- Battery deck of a small quadcopter. A pack of up to 260 g is strapped flat on it, centred near y = -28, and presses with 24 N at full thrust.
- Coordinates in mm from the centreline, y forward.
- It rests on six posts with M3 threads at (±12.4, 28.7), (±14.5, -31.9) and (±12.2, -93.8).
- The strap passes underneath, through a 3 mm gap over a video unit that spans y = -44 to -76.
- An XT60 socket comes up through it at (0, -85.1). Its body is 15.6 x 8.1, bevelled at the right end, and stands 2.5 above a flange with M2 threads at (±10.5, -85.1). It should not stand proud.
- Another plate at the same height begins at y = 32.4.
- Outdoor use, with frequent removal for repairs.
- 5,000 are needed each year.

A battery lies flat on this plate, so nothing may stand above it. I rout it from 2.5 mm phenolic laminate, which brings the socket's mouth flush, and sink all the screws: 6.4 mm sinks for M3 and 4.4 mm for M2.

If all 24 N fell midway between the front and middle posts, 60.6 mm apart, the moment would be 364 N mm. Across the widest vents about 22 mm of plate remains, so the stress is 364 / (22 x 2.5²/6) = 16 MPa, which phenolic bears easily. That allows five pairs of vents to save mass.

The sides swell to x = ±18.6 at the middle posts. There the sinks reach x = 17.7 and would break through the 17.2 mm edge used further forward. Behind them the plate narrows to ±14.8 over the video unit.

At the front posts a square edge would be too thin: the sinks reach y = 31.9 and the plate ends at 32.1, so a lip of only 0.2 mm would remain, and chip as the screws come and go. The next plate leaves no room to lengthen this one. So I bevel the front edge by 1 mm at 45°. That takes the thin lip away and leaves a blunt edge of 90°, 0.4 mm below the top, with a wall that grows to 1.2 mm at the bevel's foot. Beside the sinks, where the edge slants, a corner at x = 14.8 would leave 0.4 mm; at 15.8 it leaves 1 mm. The screws' heads still press close to the bevelled edge, so one driven too hard may nick it. Posts 0.8 mm further back would leave a full 1 mm in front as well, with the edge square again, and I ask their designer for that; until they move, the holes stay at y = 28.7 and the bevel stays too. The socket's sinks come within 0.3 mm of its window, and that lip may chip too, as the socket's body stands 0.2 mm clear of it. The socket's width and threads fix this lip, but most of each sink would still carry its screw's head.

The socket's window follows its bevelled shape with 0.2 mm of play all round, so that the socket goes in only one way.

The model, in CadQuery:

```python
"""Top plate."""

import math
import cadquery as cq

PLATE = 2.5
M3_CLEAR = 3.2
M3_SINK = 6.4
M2_CLEAR = 2.2
M2_SINK = 4.4
FRONT_POST, MIDDLE_POST, REAR_POST = (12.4, 28.7), (14.5, -31.9), (12.2, -93.8)
POSTS = [FRONT_POST, MIDDLE_POST, REAR_POST]  # on the right; the left mirrors them
SOCKET_Y, SOCKET_SCREW_X, SOCKET_PLAY = -85.1, 10.5, 0.2
VENT_R = 0.65  # the vents' tips keep the cutter's radius
FRONT_BEVEL = 1  # takes off the thin lip before the front posts' sinks
TAIL = [(16.7, -85.5, 6), (16.7, -92, 12), (14.8, -98.5, 2.5), (8.7, -98.5, 2), (5.5, -93.2, 5)]
TOP_OUTLINE = [(8.2, 30, 2), (9.8, 32.1, 1), (15.8, 32.1, 2), (17.2, 27, 6), (17.2, -26, 6), (18.6, -29, 5), (18.6, -35, 5),
               (14.8, -39.5, 4), (14.8, -81.5, 6), *TAIL]
TOP_VENTS = [[(2.8, 18.3), (8.8, 13), (2.8, 3.2)],
             [(8.5, 3.8), (8.5, -11.2), (2.5, -2.8)],
             [(2.8, -9.5), (8.8, -18.7), (2.8, -24.3)],
             [(9.5, -26.6), (7.2, -58.5), (4.2, -52), (5.3, -28.6)],
             [(3.4, -58), (8.5, -70), (5.5, -74.2), (2.4, -64)]]
SOCKET_SIZE = (15.6, 8.1)


def rounded(corners, radius=0):
    """A polygon whose corners (x, y, radius) are rounded."""
    corners = [(cq.Vector(x, y), r) for x, y, r in [(*c, radius)[:3] for c in corners]]
    turns = []
    for (last, _), (at, r), (following, _) in zip(corners[-1:] + corners, corners, corners[1:] + corners[:1]):
        to_last, to_next = (last - at).normalized(), (following - at).normalized()
        half = to_last.getAngle(to_next) / 2
        back = r / math.tan(half)
        middle = at + (to_last + to_next).normalized() * (r / math.sin(half) - r)
        turns.append((at + to_last * back, middle, at + to_next * back))
    first = turns[-1][2]
    outline = cq.Workplane("XY").moveTo(first.x, first.y)
    for start, middle, end in turns:
        outline = outline.lineTo(start.x, start.y).threePointArc(middle, end)
    return outline.close()


def whole(half):
    """The corners of the right half, and their mirror images."""
    return half + [(-x, *rest) for x, *rest in reversed(half) if x]


def pairs(points):
    return [(side * x, y) for x, y in points for side in (-1, 1)]


def socket_outline(play=0):
    """XT60: square at plus, bevelled at minus."""
    x, y, bevel = SOCKET_SIZE[0] / 2 + play, SOCKET_SIZE[1] / 2 + play, 2.4 + 0.6 * play
    return rounded([(-x, -y, VENT_R), (x - bevel, -y, 2), (x, bevel - y, 2), (x, y - bevel, 2), (x - bevel, y, 2), (-x, y, VENT_R)])


plate = rounded(whole(TOP_OUTLINE)).extrude(PLATE)
for corners in TOP_VENTS:
    vent = rounded(corners, VENT_R).extrude(PLATE)
    plate = plate.cut(vent).cut(vent.mirror("YZ"))
plate = plate.cut(socket_outline(SOCKET_PLAY).extrude(PLATE).translate((0, SOCKET_Y, 0)))

front = TOP_OUTLINE[1][1]
bevel = (
    cq.Workplane("YZ")
    .polyline([(front - FRONT_BEVEL, PLATE), (front + 1, PLATE - FRONT_BEVEL - 1), (front + 1, PLATE)])
    .close()
    .extrude(20, both=True)
)
plate = plate.cut(bevel)

plate = (
    plate.faces(">Z").workplane(origin=(0, 0, PLATE))
    .pushPoints(pairs(POSTS))
    .cskHole(M3_CLEAR, M3_SINK, 90)
)
plate = (
    plate.faces(">Z").workplane(origin=(0, 0, PLATE))
    .pushPoints(pairs([(SOCKET_SCREW_X, SOCKET_Y)]))
    .cskHole(M2_CLEAR, M2_SINK, 90)
)

result = plate
```
